A lift drive sits on a bent steel carrier between two bulkheads of a welded chassis. Welding leaves the space between them uncertain, and tightening the screws over a gap would bend the bulkheads. Something must fill the gap at each end.

From the robot's centre on the floor (x to the end, y sideways, z up):
- bulkhead's inner face at x = 116, carrier's flange at x = 115;
- real gap anywhere from 0.2 to 2 mm;
- flange flat from z = 149 to 180 and y = ±58;
- two M6 screws pass through at y = ±40, z = 161;
- cable holes in the bulkhead begin at y = ±87.

It is pushed up from below after the carrier is in place, by hand and partly by feel. It must not settle or rust under the screws. Each robot takes two, so 400 a year.

Since the gap differs from chassis to chassis, this has to be a family: one outline, cut from sheets of different thickness with the same laser program. The nominal one is 1 mm.

I choose stainless steel 304 because it needs no coating. Paint or zinc would add to a thickness that is picked to a tenth, and paint would creep under the screws. Tumbling takes off the burrs, which would otherwise hold the faces apart and cut the fitter's fingers.

The outline is 108 x 24 mm. It reaches 14 mm past each screw and 12 above and below, so the clamped area round both screws is backed. Its top edge, at z = 173, stays 7 mm below the start of the carrier's bend. One strip across both screws is easier to place than two loose washers. The holes are 6.6 mm, the usual clearance for M6.

CAD program (CadQuery, mm):

```python
"""Carrier shim. Lies on the inner face of a bulkhead."""

import cadquery as cq

BOTH = (1, -1)
CLEAR = {3: 3.4, 4: 4.5, 5: 5.5, 6: 6.6, 8: 9, 10: 11}  # ISO 273, medium
BULK_X = 116
CARRIER_SCREWS = [(s * 40, 161) for s in BOTH]
SHIM_T = 1

(y, z), _ = CARRIER_SCREWS
shim = (
    cq.Workplane("YZ", origin=(BULK_X - SHIM_T, 0, 0))
    .moveTo(0, z)
    .rect(2 * (y + 14), 2 * 12)
    .pushPoints(CARRIER_SCREWS)
    .circle(CLEAR[6] / 2)
    .extrude(SHIM_T)
)

result = shim
```
